Background: this arm turns the screw of a trailer jack by hand, and folds away for towing.

Requirements, from the pivot's axis:
- The pivot is an M8 bolt through the screw's upright journal, which is 14.97 mm in diameter and ends 10 mm above the axis.
- A washer, 28 mm across, lies 20.3 mm below the axis. The arm may rest on it.
- Turning takes about 18.6 N m at rated load. The hand should need no more than 150 N, and may push with 200 N.
- A grip stands upright on the arm in use, on a pin with a 10 mm shoulder and a 7 mm tail.
- For towing the arm swings over the top, to hang on the other side, and must stay there.
- Presses bend sheet to an inside radius of at least 0.8 thicknesses.
- Outdoors; 100,000 a year.

A channel pressed from 3.5 mm strip gives a stiff arm and two cheeks for the pivot in one piece. Its inside radius is 2.8 mm, the press's limit, so I choose the cold-forming grade S355MC.

The grip's hole is 153 mm out: 18.6 / 0.153 = 122 N. The cheeks stand 15.2 mm apart, 0.23 mm over the journal, so the bolt can draw them on to it and friction holds the folded arm. They are rounded to 19.5 mm and clear the washer by 0.8 mm.

The channel's back is cut away over the cheeks, so the arm passes over the journal's end. Its lower edge rests on the washer in use and its back when stowed, 203° apart. The back is kinked, then runs flat under the grip. Pivot holes, 8.4 mm, are pierced last, in line. Each cheek also has an 8.5 mm hole below the pivot and a shallow coined step.

The part in OpenSCAD (millimetres):

```openscad
// Crank arm.

$fn = 96;

CRANK_R = 153;
CRANK_T = 3.5;
CRANK_GAP = 15.2;
CRANK_BEND = 2.8;
CHEEK_R = 19.5;
CRIMP_FROM = 9;  // the crimp at each cheek's top is coined on the outside only
CRIMP_DEPTH = 1;
PIVOT_HOLE = 8.4;
EYE_D = 8.5;
EYE_AT = [5.5, -12];
BACK_START = [17, 14.5];  // the channel's back falls from the cheeks, then rises
BACK_KINK = [54.5, -5];
KINK_R = 25;
SEAT_X = 137;  // the flat under the grip
SEAT_Z = 5;
TIP_X = 164;
BELLY = [60, -23.7];  // the lower edge
BELLY_R = 60;
TAPER_END = 147;
TIP_DEPTH = 7;
TIP_R = 4;
BROW = 110;  // from this angle each cheek falls away to a round relief at the end of the bend
NOTCH_R = 3;
CRANK_LIFT = 4;
TAIL_HOLE = 7.4;
CRANK_W = CRANK_GAP + 2 * CRANK_T;
eps = 0.01;

function unit(v) = v / norm(v);
function heading(v) = atan2(v.y, v.x);

// Points of an arc, at most one degree apart.
function arc(centre, r, from, to) =
    let (n = ceil(abs(to - from)))
    [for (i = [0:n]) let (a = from + (to - from) * i / n) centre + r * [cos(a), sin(a)]];

// The round of radius r at corner b, on the way from a to c; a left turn is positive.
function turn_at(a, b, c) = atan2(cross(b - a, c - b), (b - a) * (c - b));
function fillet_centre(a, b, c, r) =
    b + unit(unit(a - b) + unit(c - b)) * r / cos(turn_at(a, b, c) / 2);
function fillet_from(a, b, c) = heading(b - a) - 90 * sign(turn_at(a, b, c));
function fillet(a, b, c, r) =
    let (from = fillet_from(a, b, c))
    arc(fillet_centre(a, b, c, r), r, from, from + turn_at(a, b, c));

// The point of the cheek's round at an angle.
function on_cheek(angle) = CHEEK_R * [cos(angle), sin(angle)];

ramp = BACK_START - BACK_KINK;
square_dir = unit([ramp.y, -ramp.x]);
notch = BACK_START - square_dir * (CRANK_BEND + CRANK_T);  // where the back ends and the cheeks stand free
relief = notch + unit(ramp) * NOTCH_R;
heel = on_cheek(-90 - CRANK_LIFT);
taper = [TAPER_END, SEAT_Z - TIP_DEPTH];
tip = [TIP_X, SEAT_Z - TIP_DEPTH];
lead = BACK_START + ramp;
seat = [SEAT_X, SEAT_Z];
back_end = [TIP_X + CHEEK_R, SEAT_Z];
ramp_fall = -heading(-ramp);

// Section of a bar with round shoulders, inset from the outer skin; its back lies at y = 0.
module crank_form(inset, depth) {
    width = CRANK_W - 2 * inset;
    r = CRANK_BEND + CRANK_T - inset;
    hull() {
        for (side = [-1, 1])
            translate([side * (width / 2 - r), -inset - r])
                circle(r, $fn = 96);
        translate([-width / 2, -depth])
            square([width, 1]);
    }
}

module channel(depth) {
    difference() {
        crank_form(0, depth);
        crank_form(CRANK_T, depth + 1);
    }
}

// A straight length of the channel, between two points of its back.
module channel_run(from, to, depth) {
    translate([from.x, 0, from.y])
        rotate([0, -heading(to - from), 0])
            translate([-eps, 0, 0])
                rotate([90, 0, 90])
                    linear_extrude(norm(to - from) + 2 * eps)
                        channel(depth);
}

// The channel's bend at corner b of its back.
module channel_bend(a, b, c, depth) {
    centre = fillet_centre(a, b, c, KINK_R);
    turn = turn_at(a, b, c);
    from = fillet_from(a, b, c);
    translate([centre.x, 0, centre.y])
        rotate([90, 0, 0])
            rotate(min(from, from + turn))
                rotate_extrude(angle = abs(turn), $fn = 360)
                    translate([KINK_R, 0])
                        rotate(90 * sign(turn))
                            channel(depth);
}

module crank_channel() {
    kink_arc = fillet(lead, BACK_KINK, seat, KINK_R);
    seat_arc = fillet(BACK_KINK, seat, back_end, KINK_R);
    channel_run(lead, kink_arc[0], 3 * CHEEK_R);
    channel_bend(lead, BACK_KINK, seat, 3 * CHEEK_R);
    channel_run(kink_arc[len(kink_arc) - 1], seat_arc[0], CHEEK_R);
    channel_bend(BACK_KINK, seat, back_end, CHEEK_R);
    channel_run(seat_arc[len(seat_arc) - 1], back_end, CHEEK_R);
}

// The step that is coined into the top of each cheek, parallel to the ramp of the back.
module crank_crimps() {
    face = CRANK_W / 2;
    floor_y = face - CRIMP_DEPTH;
    past = CHEEK_R + CRIMP_DEPTH;
    rotate([0, ramp_fall, 0])
        translate([-past, 0, 0])
            rotate([90, 0, 90])
                linear_extrude(past)
                    for (side = [-1, 1])
                        polygon([
                            [side * (face + eps), CRIMP_FROM - eps],
                            [side * (face + eps), past],
                            [side * floor_y, past],
                            [side * floor_y, CRIMP_FROM + CRIMP_DEPTH]
                        ]);
}

// Side view of the channel; it runs on into the cheeks as far as the pivot.
module outline() {
    top = [TIP_X, 2 * CHEEK_R];
    rotate([90, 0, 0])
        linear_extrude(2 * CRANK_W, center = true)
            polygon(concat(
                [heel],
                fillet(heel, BELLY, taper, BELLY_R),
                fillet(BELLY, taper, tip, BELLY_R),
                fillet(taper, tip, top, TIP_R),
                [top, notch + square_dir * CHEEK_R, notch, [0, 0]]
            ));
}

module cheek() {
    // the brow's arc leaves the cheek's round at a tangent and ends at the relief
    brow = on_cheek(BROW);
    chord = relief - brow;
    brow_r = (chord * chord) / (2 * (chord * -unit(brow)));
    brow_centre = brow - unit(brow) * brow_r;
    translate([0, -CRANK_GAP / 2, 0])
        rotate([90, 0, 0])
            linear_extrude(CRANK_T)
                polygon(concat(
                    arc([0, 0], CHEEK_R, -90 - CRANK_LIFT, BROW - 360),
                    arc(brow_centre, brow_r, BROW, heading(relief - brow_centre)),
                    [notch]
                ));
}

module holes() {
    rotate([90, 0, 0])
        linear_extrude(2 * CRANK_W, center = true) {
            circle(d = PIVOT_HOLE);
            translate(EYE_AT)
                circle(d = EYE_D);
            translate(relief)
                rotate(-ramp_fall)
                    circle(NOTCH_R);
        }
}

module tail_hole() {
    translate([CRANK_R, 0, -CHEEK_R])
        cylinder(d = TAIL_HOLE, h = 2 * CHEEK_R);
}

difference() {
    union() {
        intersection() {
            crank_channel();
            outline();
        }
        cheek();
        mirror([0, 1, 0])
            cheek();
    }
    crank_crimps();
    holes();
    tail_hole();
}
```
